Six hundred a year are needed of the long piece, one each side of the middle, that ties a delivery robot's suspension block to its deck and battery tunnel. From the rocking shaft's axis, x lengthwise and z up, the block offers the 30 mm shaft, M8 threads at x = −86 and 40, each at z = −20 and 38, and 8 mm dowels at (−86, 9) and (22, 38), with x reversed on the other side; the deck's underside lies at z = 128 from x = ±153 to ±380, the tunnel's at 75 between; a tipping bar, 20 × 35 mm, crosses at (−110, 26), cables with 28 mm plugs cross at (±151, 24), and a nose and a tail cover hang at z = −26 from points at x = ±205 and ±350, 24 mm inboard of the block's side. When an axle drops off a kerb each takes 2.5 kN and 0.84 kNm, and hands must reach plugs under the deck.

The load lies in the plate's own plane, so deep sheet on edge carries it. I use 4 mm 5052-H32, laser cut and bent, because it welds to a sheet deck and resists salt.

The plate is 109 mm deep under the tunnel and steps up to the deck beyond it. Four 16 mm tabs stand in the deck and place it for welding. Two flanges, bent inward at the bottom, hold the covers' nuts and stiffen the free edge.

Each plate has the holes of both sides, so one part turned half round serves left and right. The dowels bear the load. Their holes are reamed to 8.12 mm, and the M8 screws have 9 mm holes. Dowel holes of 8.07 mm would be too tight for two round pins: an m6 dowel of up to 8.015 mm would leave 0.055 mm of play, but each hole may lie anywhere in a zone 0.07 mm across here and 0.03 mm across in the block, so their distances can differ by 0.10 mm. At 8.12 mm the play is at least 0.105 mm, which takes that up and is still far less than the screws' 1 mm, so the dowels bear first.

The bar gets slots of 26 × 57 mm for its tipping. Holes of 40 mm leave room for a grommet round the plugs, and windows of 170 × 96 mm let a hand in.

The part in build123d (millimetres):

```python
"""Keel. One of two plates that run under the deck and carry the pivot block. Its tabs stand in the deck, and a hand reaches the drives' plugs through its windows.
z counts from the ground, so the rocking shaft's axis lies at z = 172; y counts from the robot's middle, and the block's side lies at y = 54."""

from build123d import *

BOTH = (1, -1)
FORE = (1, 0, 0)
RIGHT = (0, -1, 0)
CLEAR = {3: 3.4, 4: 4.5, 5: 5.5, 6: 6.6, 8: 9, 10: 10.5}  # ISO 273
CLINCH_HOLE = 5.4
BEAM_Z = 138
PIVOT_Z = 172
BUSH = (30, 34, 16)
LUG_X = 110
LUG_Z = 153
LINK_L = 45
BAR_Z = LUG_Z + LINK_L
BAR_T = 20
BAR_H = 35
BLOCK_SCREWS = [(x, z) for x in (-86, 40) for z in (152, 210)]
BLOCK_DOWEL, BLOCK_DOWELS = (8, 20), [(-86, 181), (22, 210)]
KEEL_ZONE, BLOCK_ZONE, DOWEL_OVER = 0.07, 0.03, 0.02  # the zones that the dowel holes lie in, here and in the block; an m6 dowel is up to 0.015 over its size
KEEL_DOWEL_HOLE = BLOCK_DOWEL[0] + DOWEL_OVER + KEEL_ZONE + BLOCK_ZONE  # both dowels are round, so the play takes up both zones
SHEET, BEND_R, KEEL_T, KEEL_R = 2.5, 3, 4, 5
DECK_Z = 300
KEEL_Y, KEEL_X, KEEL_Z, KEEL_FLANGE_X, KEEL_CABLE = 54, 380, 146, 175, (151, 196)
KEEL_OUT = KEEL_Y + KEEL_T
KEEL_HOLE = 40
KEEL_WINDOW, KEEL_TABS_X, KEEL_TAB, TAB_PLAY = ((272, 230), (170, 96)), (190, 365), 16, 0.2
HULL_SCREWS = [(x, 30) for x in (205, 350)]
BAY_X = 150
BAY_Z = 247


def at_y(y):
    """The plane at y, drawn in x and z; it extrudes toward -y."""
    return Plane.XZ.offset(-y)


def bent(plane, line, t=SHEET, r=BEND_R):
    """The section of a sheet whose middle follows line, with bends of inner radius r."""
    with BuildSketch(plane) as section:
        for side in (Side.LEFT, Side.RIGHT):
            with BuildLine():
                FilletPolyline(*line, radius=r + t / 2)
                offset(amount=t / 2, side=side)
            make_face()
    return section.sketch


def windows(plane, spots, radius):
    """Rounded windows, each given by its middle and size."""
    with BuildSketch(plane) as sketch:
        for middle, size in spots:
            with Locations(middle):
                RectangleRounded(*size, radius)
    return sketch.sketch


def either_way(spots):
    """The right keel is the left one turned half round, so each has the holes of both."""
    return sorted({(s * x, z) for x, z in spots for s in BOTH})


notch, step = BAY_X + SHEET + TAB_PLAY, KEEL_Z + KEEL_T + KEEL_R
half = [(KEEL_FLANGE_X - 30, BEAM_Z), (KEEL_FLANGE_X - 15, step), (KEEL_X, step), (KEEL_X, DECK_Z), (notch, DECK_Z), (notch, BAY_Z)]
with BuildPart() as keel:
    with BuildSketch(at_y(KEEL_OUT)):
        Polygon(*half, *((-x, z) for x, z in reversed(half)), align=None)
        with Locations(*((s * x, DECK_Z) for x in KEEL_TABS_X for s in BOTH)):
            Rectangle(KEEL_TAB, 2 * SHEET)
        for d, spots in ((BUSH[0] + 1, [(0, PIVOT_Z)]), (CLEAR[8], either_way(BLOCK_SCREWS)), (KEEL_DOWEL_HOLE, either_way(BLOCK_DOWELS)), (KEEL_HOLE, either_way([KEEL_CABLE]))):
            with Locations(*spots):
                Circle(d / 2, mode=Mode.SUBTRACT)
        with Locations((LUG_X, BAR_Z), (-LUG_X, BAR_Z)):
            RectangleRounded(BAR_T + 6, BAR_H + 22, 5, mode=Mode.SUBTRACT)
        (x, z), size = KEEL_WINDOW
        add(windows(Plane.XY, [((s * x, z), size) for s in BOTH], 25), mode=Mode.SUBTRACT)
    extrude(amount=KEEL_T, dir=RIGHT)
    for x in (KEEL_FLANGE_X, -KEEL_X):
        line = [(KEEL_Y + KEEL_T / 2, step + 5), (KEEL_Y + KEEL_T / 2, KEEL_Z + KEEL_T / 2), (16, KEEL_Z + KEEL_T / 2)]
        extrude(bent(Plane.YZ.offset(x), line, KEEL_T, KEEL_R), amount=KEEL_X - KEEL_FLANGE_X, dir=FORE)
    with Locations(*((s * x, y, KEEL_Z + KEEL_T) for x, y in HULL_SCREWS for s in BOTH)):
        Hole(CLINCH_HOLE / 2, KEEL_T)

result = keel.part
```
